Each of a motion platform's three pedestals is a welded steel box on a flat foot, which passes the forces of two hydraulic legs into a concrete floor.

Distances run outward from the platform's centre (r) and sideways from the pedestal's middle (y).

- The inner edge butts against a floor plate at r = 745, 620 wide.
- Two long webs, 12 thick, stand on it at y = ±100, from r = 812 to 1,350.
- Cross webs and side gussets, 12 thick, stand at r = 895 and 1,095; the gussets reach y = ±300.
- Between the long webs, only the part beyond r = 1,151 is open to a spanner from above.
- Loads from both legs, with the deck level and centred: up to 60 kN outward, or 51 kN of lift.
- The pedestal is lowered onto fixings already standing in the floor.
- Six a year, for a dry indoor hall.

The foot has to spread 60 kN of thrust and 51 kN of lift over many small floor fixings, and still leave room for welds and spanners. I cut it from 20 mm S235 by laser, 630 by 620 mm, which leaves 25 mm beyond the long webs for the end weld.

M10 studs on a 100 mm pitch start at r = 845, so each gusset falls midway between two holes, 44 mm from hole centre to steel. The rows at y = ±50 and ±150 have the same 44 mm to the long webs. With 24 studs in use, each takes 2.5 kN of thrust or 2.1 kN of lift if they share evenly. Four more holes at the outer corners are spares.

The holes are 12 mm, which gives 1 mm each way for dropping the pedestal over the studs.

The part in CadQuery (millimetres):

```python
"""Pedestal foot."""

import cadquery as cq

BASE_R = 745
FOOT_W, FOOT_END, FOOT_T = 620, 1375, 20
ANCHOR_R = 845
ANCHOR_PITCH = 100
ANCHOR_HOLE = 12
ANCHOR_ROWS = {280: range(4), 150: range(6), 50: (4, 5)}
ANCHORS = [(ANCHOR_R + ANCHOR_PITCH * k, s * y) for y, ks in ANCHOR_ROWS.items() for k in ks for s in (-1, 1)]
SPARE_HOLES = [(ANCHOR_R + ANCHOR_PITCH * k, s * 280) for k in (4, 5) for s in (-1, 1)]

result = (
    cq.Workplane("XY")
    .center((BASE_R + FOOT_END) / 2, 0)
    .rect(FOOT_END - BASE_R, FOOT_W)
    .extrude(FOOT_T)
    .faces(">Z")
    .workplane(origin=(0, 0, FOOT_T))
    .pushPoints(ANCHORS + SPARE_HOLES)
    .hole(ANCHOR_HOLE)
)
```
